Needed: 100,000 lids a year for a toy's small gearbox. The lid closes the box, guides its shafts and carries the motor. The datum is the main shaft's axis at the box's rim; places are (left, rearward) in mm.

- Box: outside 47.2 wide, from -20.8 to 12.6, walls 1.4; corners cut at 45°, by 4 in front and 5 behind. Screws of 2 mm at (-17, -15), (18.5, -14) and (9, 9.4).
- Motor at (0, -14.5), shaft down: can 20 mm across with flats 15 apart, facing front and rear; its 6 mm nose is 1.6 long. It may not turn. The torso holds it down.
- Main shaft, 2.5 mm, 228 rpm. On it, from 3.5 height, rocks a beam 8.2 wide, 15° each way.
- A 4 mm spindle at (-12, 0), 76 rpm, with a 10.4 disc from 1.5 height.
- Fixed 2 mm gear pins at (7.7, -12.4) and (10.3, -2.2), ending at 1.4 height. They may not climb out. The second pin's gear ends 2.5 under the rim and needs a little end play.

The loads are small: the motor gives about 1 N mm, and the fastest shaft that the lid guides runs at 228 rpm. So a 1.4 mm ABS plate can be lid, bearing and motor mount in one moulding, with greased bores and no slides.

Two cradle blocks grip the round sides of the can. They are tight at 19.95 mm for the first 2.8 mm, then open to 20.4 as a lead-in. A round grip alone could let the motor creep round, so a rib 0.2 mm behind its rear flat stops that. The cradle stays 8.5 mm ahead of the main shaft, out of the beam's swing.

A boss round the main shaft ends 0.1 under the beam and lengthens the bearing. The first gear pin lies under the motor, which closes its hole. The second does not, so it gets a cap; a spacer below it leaves its gear 0.2 mm. The main shaft enters its bore first, but the two gear pins place the lid, with 0.05 mm of play; small lugs, 0.1 mm inside the box's walls, only back them up.

The part in CadQuery (millimetres):

```python
"""Gearbox lid. Carries the motor in a cradle, and the beam on a boss.
The main shaft's axis is the z axis, and the box's rim lies at z = 208; x points left and y rearward."""

import math
import cadquery as cq

DRAFT = 1.2
PIN_DRAFT = 0.6
PLAY = 0.2
TIGHT = 0.05
SMALL_SCREW_D = 2
MODULE = 0.5
BORE_PLAY = 0.1
MOTOR_T = 8
FIRST_T = 24
PINION_T = 10
WHEEL_T = 32
SLIP_T = 12
ARM_T = 36
SHAFT = 2
SHAFT_TOP = 2.5
GEAR_FACE = 1.8
SECOND_Z = 203.4
BEAM_Z = 211.5
BOX_WALL = 1.4
BOX_LID_Z = 208
BOX_X = 23.6
BOX_Y = (-20.8, 12.6)
BOX_SCREWS, MOTOR_AT, FIRST_BEARING = ((-17, -15), (18.5, -14), (9, 9.4)), (0, -14.5), 15
MOTOR_D = 20
MOTOR_FLATS = 15
MOTOR_KEY = (7, 1, 4)  # length, thickness and height of the rib at the motor's rear flat


def polar(radius, degrees, u=0.0, v=0.0):
    return u + radius * math.cos(math.radians(degrees)), v + radius * math.sin(math.radians(degrees))


def bearing(a, b):
    return math.degrees(math.atan2(b[1] - a[1], b[0] - a[0]))


def centres(driver, driven, module=MODULE):
    return module * (driver + driven) / 2


def apex(base, near, far):
    """The place of a gear that lies so far from the main shaft's axis and so far from another, to the left of the line between the two."""
    span = math.hypot(*base)
    return polar(near, bearing((0, 0), base) + math.degrees(math.acos((span**2 + near**2 - far**2) / (2 * span * near))))


MAIN_AT, ARM_GEAR_AT = (0, 0), (-centres(SLIP_T, ARM_T), 0)
FIRST_AT = polar(centres(MOTOR_T, FIRST_T), FIRST_BEARING, *MOTOR_AT)
SECOND_AT = apex(FIRST_AT, centres(PINION_T, WHEEL_T), centres(PINION_T, WHEEL_T))
MOTOR_Z = BOX_LID_Z + BOX_WALL


def both(points):
    """A symmetric outline from its right half."""
    return [*points, *[(-x, y) for x, y in reversed(points)]]


def lathe(at, profile):
    """A turned body about a vertical axis through a point, from (diameter, height) corners."""
    corners = [(0, profile[0][1]), *((d / 2, h) for d, h in profile), (0, profile[-1][1])]
    return cq.Workplane("XZ", origin=(*at, 0)).polyline(corners).close().revolve(360, (0, 0), (0, 1))


def peg(at, d, start, end, draft=PIN_DRAFT):
    """A round post, d across at its start."""
    return cq.Workplane("XY", origin=(*at, start)).circle(d / 2).extrude(end - start, taper=draft)


def bore(d, start, end, lead=0.25, at=(0, 0)):
    """A through hole with a lead-in at its start."""
    way = math.copysign(1, end - start)
    return lathe(at, [(d + 4 * lead, start - way * lead), (d, start + way * lead), (d, end + way)])


def box_outline():
    return both([(BOX_X - 4, BOX_Y[0]), (BOX_X, BOX_Y[0] + 4), (BOX_X, BOX_Y[1] - 5), (BOX_X - 5, BOX_Y[1])])


y, spacer = MOTOR_AT[1], SECOND_Z + GEAR_FACE + 0.5
flat, (long, thick, high) = y + MOTOR_FLATS / 2 + PLAY, MOTOR_KEY
lug_in = BOX_WALL + 0.7  # from the box's outside to the middle of a lug

outline = box_outline()
plate = cq.Sketch().polygon([*outline, outline[0]]).vertices().fillet(2)
part = cq.Workplane("XY", origin=(0, 0, BOX_LID_Z)).placeSketch(plate).extrude(BOX_WALL, taper=DRAFT)

# Lugs that find the box's walls
rim = cq.Workplane("XY", origin=(0, 0, BOX_LID_Z))
side_lugs = rim.pushPoints([(BOX_X - lug_in, -2), (lug_in - BOX_X, -2)]).rect(1.2, 12).extrude(-1.2, taper=3)
end_lugs = rim.pushPoints([(-8, BOX_Y[0] + lug_in), (-8, BOX_Y[1] - lug_in)]).rect(4, 1.2).extrude(-1.2, taper=3)
part = part.union(side_lugs).union(end_lugs)

# The cradle grips the round sides of the motor, and a rib at its flat keeps it from turning
can = lathe(MOTOR_AT, [(MOTOR_D - TIGHT, MOTOR_Z), (MOTOR_D - TIGHT, MOTOR_Z + 2.8), (MOTOR_D + 0.4, MOTOR_Z + 7.2)])
cheek = (
    cq.Workplane("XY", origin=(9.2, y, MOTOR_Z))
    .placeSketch(cq.Sketch().rect(4.4, 12).vertices().fillet(1))
    .extrude(7, taper=PIN_DRAFT)
    .cut(can)
)
rib = cq.Workplane("XY", origin=(0, flat + thick / 2, MOTOR_Z)).rect(long, thick).extrude(high, taper=PIN_DRAFT)
part = part.union(cheek).union(cheek.mirror("YZ")).union(rib)

# Boss under the beam; cap and spacer at the second gear's pin
part = (
    part.union(peg(MAIN_AT, 5.6, MOTOR_Z, BEAM_Z - 0.1))
    .union(peg(SECOND_AT, 4.4, MOTOR_Z, MOTOR_Z + 1.1))
    .union(peg(SECOND_AT, 3.7, BOX_LID_Z, spacer))
)

# Bores for the motor's nose, the main shaft, the arm gear and both pins
part = (
    part.cut(bore(6.1, MOTOR_Z, BOX_LID_Z, 0.15, MOTOR_AT))
    .cut(bore(SHAFT_TOP + BORE_PLAY, BOX_LID_Z, BEAM_Z))
    .cut(bore(4.1, BOX_LID_Z, MOTOR_Z, 0.2, ARM_GEAR_AT))
    .cut(bore(SHAFT + 0.05, BOX_LID_Z, MOTOR_Z, 0.2, FIRST_AT))
    .cut(bore(SHAFT + 0.05, spacer, MOTOR_Z - 0.9, 0.2, SECOND_AT))
)
screws = (
    cq.Workplane("XY", origin=(0, 0, BOX_LID_Z - 1))
    .pushPoints(BOX_SCREWS)
    .circle((SMALL_SCREW_D + 0.3) / 2)
    .extrude(BOX_WALL + 2)
)

result = part.cut(screws)
```
